The front skin of a robot hand's palm, which also has to bear what lies on the palm.

- Datum: the wrist axis, z toward the fingers, y out of the palm, x toward the little finger.
- Load: 35 kg at rest on the open palm, anywhere on the pad.
- Metal behind it: a frame plate with its front at y −1.8, and a drive block whose front is at y 8.2 above z 79, and at y 10.1 from z 68 to 79. Under the little finger these steps lie 8 mm lower. Motors and moving nuts lie between.
- A soft pad covers the face from y 26.8 at z 26, leaning back 5.2°. Under it goes a touch film, 23 × 38 × 0.3, with a tail and a plug.
- A soft apron sits above, from z 99.6, and beyond x 15 from z 96.3.
- The thumb's corner, x below −5 and z below 60, is a separate cover.
- A wrist cuff ends at z 16.3; the back shell meets it near y 0 and must carry no palm load.
- 500 a year, grey.

A plain skin would sag by several millimetres under 343 N. So the load goes straight down ribs, 2.4 mm thick, to the block and the frame plate. The cross ribs over the nuts end higher up, to let them pass. If the upper foot of one rib took everything, 343 N / (15.7 × 2.4 mm) would be 9 MPa, low for PA12.

Ribs that ended at y 0, like the shell's side walls, would reach the block but not the frame plate: they would stop 1.8 mm short of it, and only the low screw's boss would touch it. The back shell's edge is just 0.25 mm away, so a load low on the pad would press on that. So the feet of the ribs at x 5.1 and 21.7 below z 67.7, and of the cross rib at z 25.5, run on by 1.8 mm and stand on the plate at y −1.8. The rib at x 37.8 lies almost wholly past the plate's edge and stands on the block alone.

In a mould, the deep ribs and screw bosses would need draft, and the tilted stud holes slides. At 500 a year I print the shell in PA12 powder, which needs neither draft nor tools.

The wall is 1.8 mm, but 1.4 mm round the bowl and 1.3 mm under the apron. It is 2.7 mm under the pad, because the film's pocket and the seats of the stud heads cut into it. Stepped holes take the pad's and the apron's barbed studs, so both can be changed without glue.

A bowl is scooped out where the thumb folds in. Raised ribs, 0.6 mm high, carry the pad's grip pattern on over the side and the heel. Three screws hold the shell to block and frame.

The part in build123d (millimetres):

```python
"""Palm shell."""

import functools
import math
from bisect import bisect
from itertools import accumulate, groupby
from build123d import *

THUMB_BASE = (-28, 27, 38)  # where the roll and swing axes cross
BACK_ROWS = [(0, -28.3, 28.3, 28, 2, 0), (7, -28.9, 28.8, 27.8, 2, 0), (16.5, -31.5, 31, 27.2, 2.05, 0), (28.5, -36, 35, 26.5, 2.1, 0), (42, -40.5, 40, 26, 2.2, 0), (60, -43, 44, 25.5, 2.4, 0),
             (75, -43.7, 45, 24.8, 2.6, 0), (92, -43.9, 45, 22.6, 2.8, 0), (104, -43.9, 43.7, 19.6, 3.1, 0.5), (122, -42, 39.4, 14.4, 3.9, 1)]
PALM_ROWS = [(0, 28, 28, 28, 2), (7, 27.8, 28, 28, 2), (16.5, 27, 28, 28, 2.05), (20.5, 27, 22, 24, 2.3), (26, 26.8, 8, 16, 3), (42, 25.35, 8, 11, 3), (75, 22.35, 8, 11, 3), (100, 20.1, 8, 11, 3), (122, 13.2, 8, 11, 3)]
WALL, SEAM, CUFF_TOP = 1.8, 0.1, 16.3
PALM_TOP = [(-47, 103.2), (-42.5, 103.6), (-40.5, 106), (-39, 112), (-37.6, 115), (-37.6, 104.5), (21, 104.5), (21, 101), (40.5, 101), (41, 104), (43, 100), (47, 98)]
BOWL = [(-60, 74), (-24, 75), (-11, 71.5), (-2.5, 63), (0.5, 51), (-2, 38), (-10, 28.5), (-22, 26.5), (-33, 27.5), (-60, 32)]  # the hollow that the thumb stands in
BOWL_FLOOR, BOWL_SLOPE = 14.5, 0.25
COLLAR = [(9.8, 0.2), (12.4, 6), (13.3, 12), (13.2, 17), (12.3, 19.5)]  # the bulge round the thumb's roll axis: radius, y
COLLAR_BLEND = 8
COLLAR_BORE = [(8.5, 2), (10.5, 7), (11.4, 12), (11.4, 21)]
THENAR = (-5, 60)  # the corner of the palm below this x and z is a cover of its own
PAD_FOOT = (26.8, 26)
PAD_TILT = 5.2
PAD_SINK = 0.5
PAD_EDGE = [(-35, 72, 3), (2, 72, 8), (15, 68.5, 8), (35, 68.5, 4), (35, 36, 30), (31, 16, 30), (21, 0, 3), (-35, 0)]
PAD_CENTRE, PAD_BAY = (-24, 24), 29
PAD_BED = 2.7  # the shell's wall under the pad
RIB_RADII, RIB_WIDE, RIB_HIGH, RIB_LONG, RIB_GAP = range(34, 76, 4), 1.5, 0.6, 15, 3
RIB_DOTS = [(34, -9), (38, 58), (42, 101), (46, 99), (62, 42), (62, -8), (58, -20), (50, -33), (74, 32)]  # radius, degrees
RIB_FIELD = [(2, -5), (27, -5), (31, 2), (37, 19), (40.5, 38), (40.5, 66), (2, 66)]  # beyond the pad the ribs run on over the shell's side and heel
FILM, FILM_TAIL = (8, 31, 24, 62, 0.3), (2, 18)  # the touch film under the pad, between the shell's screws; half width and end of its tail
FILM_LEAD = (26.5, 43, 6)  # x, z and diameter of the hole for its plug
APRON_FOOT = (18.8, 99.6)
APRON_TILT = 18.7
STUD = (2.4, 1.5, 3.4, 1.2)  # neck and head, across and long: on the back of pad and apron, pulled through the shell
PAD_STUDS, APRON_STUDS = [(-29, 66), (-10, 65), (10, 65.5), (31, 65), (1.6, 48), (32.8, 40), (9, 8), (21, 8)], [(-32, 2.5), (-17.5, 2.5), (-3, 2.5), (17, 0), (34, -1.2)]
EAR_OFFSET = 7
EAR_R = 2.2
GUIDE_FACE, SEAT_FACE, SEAT_L, BLOCK_HALF = 4.7, 6.6, 11, 5.6  # a block's face beside the nut and beside the set screw, its length there, and its other faces
PLATE_FRONT = -1.8
FRONT_Y = 3.5
FRONT_FACE = 68
LITTLE_FACE = 60
LITTLE_X = 25.2
RIB_T, RIB_CLEAR = 2.4, 14  # ribs take the palm's load to the metal; the cross ribs end above the nuts
PALM_RIBS = [(-38.6, 76, 98), (-17.45, 76, 95), (5.1, 46.5, 95), (21.7, 44.5, 95), (37.8, 50, 95)]  # x, from z, to z
CROSS_RIBS = [(25.5, 0, 26, PLATE_FRONT), (47.6, 4, 45, RIB_CLEAR), (58, 4, 45, RIB_CLEAR), (69.4, 4, 45, RIB_CLEAR), (79, -44, 45, RIB_CLEAR), (86, -44, 45, RIB_CLEAR)]  # z, from x, to x, foot
SHELL_SCREWS, SHELL_LOW_SCREW, THENAR_SCREWS = [(5.1, 86), (21.7, 91)], (21.7, 47), [(-19, 20.5), (-25.5, 21)]
THUMB_LEADS = (-15, 46.1)
BASE_FACE = 11.2
SWING_SCREW = (13.6, 38)
C_OUT = 8.5
ADD, CUT, KEEP = Mode.ADD, Mode.SUBTRACT, Mode.INTERSECT


def across(axis, at):
    """The sketch plane square to an axis."""
    return {"x": Plane.YZ.offset(at), "y": Plane.XZ.offset(-at), "z": Plane.XY.offset(at)}[axis]


def along(axis, sketch, start, end, mode=ADD):
    """Extrudes a flat sketch between two stations of an axis."""
    way = {"x": (1, 0, 0), "y": (0, 1, 0), "z": (0, 0, 1)}[axis]
    extrude(across(axis, start) * sketch, amount=end - start, dir=way, mode=mode)


def outline(points):
    """A polygon; a corner with a third number is rounded to that radius."""
    with BuildSketch(mode=Mode.PRIVATE) as shape:
        flat = [p[:2] for p in points]
        area = sum(a[0] * b[1] - a[1] * b[0] for a, b in zip(flat, flat[1:] + flat[:1]))
        Polygon(*(flat if area > 0 else flat[::-1]), align=None)
        for p in points:
            if len(p) > 2:
                fillet(shape.vertices().sort_by_distance((p[0], p[1], 0))[0], p[2])
    return shape.sketch


def window(u0, u1, v0, v1, r=0):
    return outline([(u, v, r) if r else (u, v) for u, v in ((u0, v0), (u1, v0), (u1, v1), (u0, v1))])


def curved(points, corners=()):
    """A spline through points, closed by straight lines over corners."""
    with BuildSketch(mode=Mode.PRIVATE) as shape:
        with BuildLine():
            Spline(*points)
            Polyline(points[-1], *corners, points[0])
        make_face()
    return shape.sketch


def discs(*circles):
    """Circles (u, v, diameter)."""
    with BuildSketch(mode=Mode.PRIVATE) as shape:
        for u, v, d in circles:
            with Locations((u, v)):
                Circle(d / 2)
    return shape.sketch


def slab(x0, x1, y0, y1, z0, z1, mode=ADD):
    with Locations(((x0 + x1) / 2, (y0 + y1) / 2, (z0 + z1) / 2)):
        Box(abs(x1 - x0), abs(y1 - y0), abs(z1 - z0), mode=mode)


def holes(axis, places, d, start, end):
    along(axis, discs(*[(u, v, d) for u, v in places]), start, end, CUT)


def turned(profile, mode=ADD):
    """Revolves (radius, z) about z."""
    revolve(Plane.XZ * outline(profile), Axis.Z, mode=mode)


def eased(rows, count):
    """Rows at even steps, on curves that pass through the given ones and never overshoot them."""
    steps = [math.hypot(b[0] - a[0], max(abs(v - u) for u, v in zip(a[1:4], b[1:4]))) for a, b in zip(rows, rows[1:])]
    rates = [[(v - u) / h for u, v in zip(a, b)] for a, b, h in zip(rows, rows[1:], steps)]
    slopes = [rates[0], *([2 * p * q / (p + q) if p * q > 0 else 0 for p, q in zip(a, b)] for a, b in zip(rates, rates[1:])), rates[-1]]
    out = []
    for i in range(count):
        s, k = i * sum(steps) / (count - 1), 0
        while k < len(steps) - 1 and s > steps[k]:
            s, k = s - steps[k], k + 1
        t, h = s / steps[k], steps[k]
        out.append([(1 + 2 * t) * (1 - t) ** 2 * a + t * (1 - t) ** 2 * h * p + t * t * (3 - 2 * t) * b + t * t * (t - 1) * h * q for a, b, p, q in zip(rows[k], rows[k + 1], slopes[k], slopes[k + 1])])
    return out


def row_at(rows, z):
    fine = eased(rows, 120)
    k = min(max(bisect([r[0] for r in fine], z), 1), len(fine) - 1)
    t = (z - fine[k - 1][0]) / (fine[k][0] - fine[k - 1][0])
    return [a + t * (b - a) for a, b in zip(fine[k - 1], fine[k])][1:]


def arc_points(a, b, n, quarters, count):
    """Evenly spaced points on so many quarters of a superellipse with the half axes a and b."""
    power = lambda v: math.copysign(abs(v) ** (2 / n), v) if abs(v) > 1e-9 else 0
    fine = [(a * power(math.cos(k * math.pi / 400)), b * power(math.sin(k * math.pi / 400))) for k in range(200 * quarters + 1)]
    run = [0, *accumulate(math.dist(p, q) for p, q in zip(fine, fine[1:]))]
    spots = [(min(bisect(run, s := run[-1] * k / count), len(run) - 1) - 1, s) for k in range(count + 1)]
    return [tuple(p + (q - p) * (s - run[i]) / (run[i + 1] - run[i]) for p, q in zip(fine[i], fine[i + 1])) for i, s in spots]


def spline(points, first, last):
    step = sum(math.dist(p, q) for p, q in zip(points, points[1:])) / (len(points) - 1)
    return Edge.make_spline([Vector(p) for p in points], [Vector(first) * step, Vector(last) * step], parameters=list(range(len(points))), scale=False)


@functools.cache
def palm_body(wall=0.0):
    """The front half of the palm: a flat face between two full corners."""
    past, wires = float(wall > 0), []
    for k in range(27):
        z = -past + k * (PALM_ROWS[-1][0] + 2 * past) / 26
        x0, x1 = row_at(BACK_ROWS, z)[:2]
        depth, left, right, n = row_at(PALM_ROWS, z)
        a = [(x1 - right + u, v - past, z) for u, v in arc_points(right - wall, depth - wall + past, n, 1, 8)]
        b = [(x0 + left - u, v - past, z) for u, v in arc_points(left - wall, depth - wall + past, n, 1, 8)][::-1]
        wires.append(Wire([spline(a, (0, 1, 0), (-1, 0, 0)), Edge.make_line(a[-1], b[0]), spline(b, (-1, 0, 0), (0, -1, 0)), Edge.make_line(b[-1], a[0])]))
    return Solid.make_loft(wires)


def shifted(points, by):
    """An open curve moved sideways: to the left of its way for a positive amount."""
    out = []
    for k, p in enumerate(points):
        a, b = points[max(k - 1, 0)], points[min(k + 1, len(points) - 1)]
        step = math.dist(a[:2], b[:2])
        out.append((p[0] - by * (b[1] - a[1]) / step, p[1] + by * (b[0] - a[0]) / step))
    return out


def bowl_body(wall=0.0):
    rim = lambda y: shifted(BOWL, wall + (y - PALM_ROWS[5][1]) * BOWL_SLOPE)
    wires = []
    for y in (BOWL_FLOOR - wall, 32):
        points = [Vector(x, y, z) for x, z in rim(y)]
        run = [0, *accumulate(math.dist(p, q) for p, q in zip(BOWL, BOWL[1:]))]
        wires.append(Wire([Edge.make_spline(points, parameters=run), Edge.make_line(points[-1], points[0])]))
    return Solid.make_loft(wires, ruled=True)


PAD_PLACE = Pos(0, *PAD_FOOT) * Rot(PAD_TILT, 0, 0) * Pos(0, -PAD_SINK, 0)
APRON_PLACE = Pos(0, *APRON_FOOT) * Rot(APRON_TILT, 0, 0)


def pad_outline():
    return outline(PAD_EDGE) - discs((*PAD_CENTRE, 2 * PAD_BAY)) - window(-40, 0, -1, PAD_CENTRE[1])


def on_rib(r, run):
    return PAD_CENTRE[0] + r * math.cos(run / r), PAD_CENTRE[1] + r * math.sin(run / r)


def rib_pattern(field):
    """Dashes and dots on circles round the thumb, as far as they lie in a field."""
    inside = lambda point: any(face.is_inside((*point, 0)) for face in field.faces())
    dots, dashes = [on_rib(r, r * math.radians(angle)) for r, angle in RIB_DOTS], []
    free = lambda point: inside(point) and all(math.dist(point, dot) > RIB_GAP - 0.5 for dot in dots)
    for k, r in enumerate(RIB_RADII):
        for start in range(-60 - 7 * k, 120, RIB_LONG + RIB_GAP):
            stretches = [list(runs) for kept, runs in groupby(range(start, start + RIB_LONG + 1), lambda s: free(on_rib(r, s))) if kept]
            dashes += [[on_rib(r, s) for s in (runs[0], (runs[0] + runs[-1]) / 2, runs[-1])] for runs in stretches if len(runs) > 2]
    with BuildSketch(mode=Mode.PRIVATE) as pattern:
        for dash in dashes:
            SlotArc(Edge.make_three_point_arc(*dash), RIB_WIDE)
        add(discs(*[(*dot, RIB_WIDE) for dot in dots if inside(dot)]))
    return pattern.sketch


def film_outline(grow=0.0):
    (x0, x1, z0, z1, _), (half, end) = FILM, FILM_TAIL
    return window(x0 - grow, x1 + grow, z0 - grow, z1 + grow) + window(FILM_LEAD[0] - half - grow, FILM_LEAD[0] + half + grow, end - grow, z0)


def stud_holes(places):
    along("y", discs(*[(x, z, STUD[0] - 0.08) for x, z in places]), -STUD[1], 0)
    along("y", discs(*[(x, z, STUD[2] + 0.3) for x, z in places]), -STUD[1] - STUD[3] - 0.3, -STUD[1] + 0.3)


@functools.cache
def palm_wall():
    """The whole front wall above the cuff, with the bosses that hold it."""
    seat = offset(pad_outline(), 0.15)
    with BuildPart() as bed:
        along("y", offset(pad_outline(), 1.5), -PAD_BED, 1)
    with BuildPart() as room:
        add(palm_body(WALL))
        add(PAD_PLACE * bed.part, mode=CUT)
        add(bowl_body(WALL - 0.4), mode=CUT)
        holes("y", SHELL_SCREWS + [SHELL_LOW_SCREW], 6.2, -5, 40)
        holes("y", THENAR_SCREWS, 4.8, -5, 40)
        on_seat, on_block = FRONT_Y + SEAT_FACE, FRONT_Y + GUIDE_FACE
        for x, z0, z1 in PALM_RIBS:
            face = FRONT_FACE if x < LITTLE_X else LITTLE_FACE
            feet = outline([(PLATE_FRONT, 0), (PLATE_FRONT, face - 0.3), (on_seat, face - 0.3), (on_seat, face + SEAT_L + 0.3), (on_block, face + SEAT_L + 0.3), (on_block, 110), (40, 110), (40, 0)])
            along("x", feet & window(-5, 40, z0, z1), x - RIB_T / 2, x + RIB_T / 2, CUT)
        for z, x0, x1, foot in CROSS_RIBS:
            slab(x0, x1, foot, 40, z - RIB_T / 2, z + RIB_T / 2, CUT)
        add(APRON_PLACE * Solid.make_box(76, 10, 12, Plane((-37, -1.3, -4))), mode=CUT)
    with BuildPart() as pad_seat:
        along("y", seat, 0, 5)
        stud_holes(PAD_STUDS)
        along("y", film_outline(0.2), -FILM[4], 1)
    with BuildPart() as apron_seat:
        along("y", outline([(40.2, -3.7), (15, -3.7), (2, -0.2), (-37.2, -0.2), (-37.2, 22), (40.2, 22)]), 0, 8)
        stud_holes(APRON_STUDS)
    roll_x, _, roll_z = THUMB_BASE
    about_roll = Pos(roll_x, 0, roll_z) * Rot(-90, 0, 0)
    with BuildPart() as collar:
        revolve(about_roll * (Plane.XZ * curved(COLLAR, [(0, COLLAR[-1][1]), (0, COLLAR[0][1])])), Axis((roll_x, 0, roll_z), (0, 1, 0)))
        along("x", outline([(0, 20), (22, 20), (22, roll_z - 1), (13, roll_z + 8), (0, roll_z + 14)]), -50, roll_x + 6, KEEP)
    with BuildPart() as collar_bore:
        turned([(0, COLLAR_BORE[0][1]), *COLLAR_BORE, (0, COLLAR_BORE[-1][1])])
    with BuildPart() as part:
        add(palm_body())
        add(bowl_body(), mode=CUT)
        add(collar.part)
        fillet(part.edges(Select.NEW).sort_by(SortBy.LENGTH)[-1], COLLAR_BLEND)
        add(room.part, mode=CUT)
        along("y", outline(PALM_TOP + [(47, CUFF_TOP + 2 * SEAM), (-47, CUFF_TOP + 2 * SEAM)]), -5, 40, KEEP)
        add(PAD_PLACE * pad_seat.part, mode=CUT)
        add(APRON_PLACE * apron_seat.part, mode=CUT)
        add(about_roll * collar_bore.part, mode=CUT)
        slab(roll_x, BASE_FACE + 0.4, 5, SWING_SCREW[0] + EAR_OFFSET + EAR_R + 0.4, SWING_SCREW[1] - BLOCK_HALF - 0.4, THUMB_LEADS[1] + 1, CUT)
        slab(roll_x, THENAR[0], 5, 40, roll_z - C_OUT - 0.5, roll_z + C_OUT + 0.6, CUT)  # the cover slides on past the thumb's yoke
        for x, z0, _ in PALM_RIBS[2:4]:  # the palm's body starts at y 0; these ribs and the lowest cross rib run on to the frame plate
            slab(x - RIB_T / 2, x + RIB_T / 2, PLATE_FRONT, 1, z0, FRONT_FACE - 0.3)
        z, x0, x1, foot = CROSS_RIBS[0]
        slab(x0, x1, foot, 1, z - RIB_T / 2, z + RIB_T / 2)
        for places, foot in ((SHELL_SCREWS, FRONT_Y + GUIDE_FACE), ([SHELL_LOW_SCREW], PLATE_FRONT)):
            holes("y", places, 6.6, -5, foot)
            along("y", discs(*[(x, z, 6.2) for x, z in places]), foot, max(foot + 2.5, 0))
            holes("y", places, 2.3, -5, 40)
            holes("y", places, 4.2, foot + 2.5, 40)
        along("y", discs(*[(x, z, 4.8) for x, z in THENAR_SCREWS]), PLATE_FRONT, 0)
        holes("y", THENAR_SCREWS, 1.7, -5, 6)
        holes("y", [FILM_LEAD[:2]], FILM_LEAD[2], 15, 40)  # the film's lead
    return part.part


pattern = rib_pattern(outline(RIB_FIELD) - offset(pad_outline(), 1.2))
with BuildPart() as dashes:
    along("y", pattern, -16, 3)
with BuildPart() as ribs:
    add(PAD_PLACE * dashes.part)
    add(palm_body(-RIB_HIGH), mode=KEEP)
    add(palm_body(WALL / 2), mode=CUT)
with BuildPart() as part:
    add(palm_wall())
    add(ribs.part)
    slab(-50, THENAR[0] + SEAM, -5, 40, 0, THENAR[1] + SEAM, CUT)

result = part.part
```
